A 12 V panel socket feeds the valve coils of an excavator grapple. It hangs under the head's removable steel roof and faces sideways, towards the window where the carrier's hoses and lead come in. This part holds it.

- Socket: M16 x 1.5 thread, 12 mm long, with a 20 mm hexagon that tightens on the mounting face.
- Its axis lies level, 23 mm below the roof's underside.
- A supply hose's nut passes below; nothing may hang lower than 43 mm under the roof.
- A snagged lead can pull with 200 N along the socket's axis.
- Outdoors, with vibration. The socket must be replaceable.
- Needed: 200 a year.

This is a small bracket with one thread, loaded by a tug on the lead. I cut it by laser from 6 mm S355, the same kind of steel as the roof, and weld its straight top edge there.

The tab is 36 mm wide, so the 20 mm hexagon, 23 mm over its corners, seats fully on it. It hangs 41 mm down and stays above the hose nut. The two lower corners are rounded to 8 mm.

The pull bends it at the roof: 200 × 23 / (36 × 6² / 6) = 21 MPa, which is little for this steel.

The M16 x 1.5 thread is cut through the plate. Six millimetres give four turns, so the socket needs no nut behind it and unscrews from the window's side.

The part in CadQuery (millimetres):

```python
"""Socket tab. The origin lies on the socket's axis, in the tab's back face; z looks to the window and y up, with the roof's underside at y = 23.

ROOF_Z and the last figure of SOCKET are heights above the head's floor.
"""

import cadquery as cq

ROOF_Z = 197
SOCKET, SOCKET_TAB_W, SOCKET_TAB_T = (88, -28, 174), 36, 6  # under the roof, facing the window that the supply hoses use
SOCKET_TAP = 16

half, top = SOCKET_TAB_W / 2, ROOF_Z - SOCKET[2]

tab = (
    cq.Workplane("XY", origin=(0, -half, 0))
    .box(SOCKET_TAB_W, half + top, SOCKET_TAB_T, centered=(True, False, False))
    .edges("|Z and <Y")
    .fillet(8)
    .faces(">Z")
    .workplane(origin=(0, 0, 0))
    .hole(SOCKET_TAP)
)

result = tab
```
